Inside a vacuum capacitor, a nest of ten thin copper cups weighing about 0.1 kg is carried to and fro by a copper seat. This part steadies the nest near its edge and brings it 15 A rms from the seat. Taking the seat's rim face as datum, the rim is 42 mm across, and a 19.94 mm neck rises from it for 6.5 mm, where the nest's back rests. That back is 56 mm across and flat out to 53 mm. All joints are brazed, then baked at 350 °C under vacuum, and no air may stay trapped. The yearly quantity is 500.

The neck alone would hold the nest only near its middle, so thin cups could tilt and close their gaps. A cone that spreads from the seat's rim to the nest's edge is light and stiff, and gives the current a wide path.

It is oxygen-free copper, like its neighbours, so it brazes and expands with them. The part is spun from 0.8 mm sheet: a flat floor on the rim, a flank that opens from 39 to 49 mm, and a flange 55 mm across that meets the flat of the nest's back. Floor and flange are 6.5 mm apart over their outer faces, level with the neck's end. The bends are rounded at 2 mm for spinning.

A 20 mm centre hole fits the neck with 0.06 mm for braze. Cone, neck and nest enclose a space, so a 3 mm hole drilled in the flank lets it be pumped out.

The model, in build123d:

```python
"""Carrier cone. Z points to the nest; Z = 0 is the floor's inner face, 0.8 mm above the seat's rim face."""

from build123d import *

DRIVE_CAP_X = 3
MOVING_X = 74.5  # back of the moving nest
BELLOWS_L = 63
CUFF_RIM_T = 1
BELLOWS_X = DRIVE_CAP_X + CUFF_RIM_T
CONE_T, CONE_SMALL, CONE_LARGE, CONE_D, CONE_BLEND = 0.8, 39, 49, 55, 2
CONE_HOLE = 20
CONE_X = BELLOWS_X + BELLOWS_L + CUFF_RIM_T + CONE_T
CONE_H = MOVING_X - CONE_X
CONE = ([(0, 0), (CONE_SMALL / 2, 0), (CONE_LARGE / 2, CONE_H), (CONE_D / 2, CONE_H)], CONE_BLEND)
CONE_VENT = 3
CONE_VENT_PLANE = Plane(((CONE_SMALL + CONE_LARGE) / 4, 0, CONE_H / 2), z_dir=(CONE_H, 0, (CONE_SMALL - CONE_LARGE) / 2))


def rounded(points, radii):
    with BuildLine() as line:
        FilletPolyline(*points, radius=radii)
    return line.wire()


def spun(profile, wall):
    """Sheet of one thickness that lies on the outside of a mandrel's profile."""
    mandrel = rounded(*profile)
    with BuildPart() as shell:
        with BuildSketch(Plane.XZ):
            make_face(mandrel.offset_2d(wall, side=Side.RIGHT).edges())
        revolve()
    return shell.part


with BuildPart() as cone:
    add(spun(CONE, CONE_T))
    Hole(CONE_HOLE / 2)
    with Locations(CONE_VENT_PLANE):
        Cylinder(CONE_VENT / 2, 4 * CONE_T, mode=Mode.SUBTRACT)

result = cone.part
```
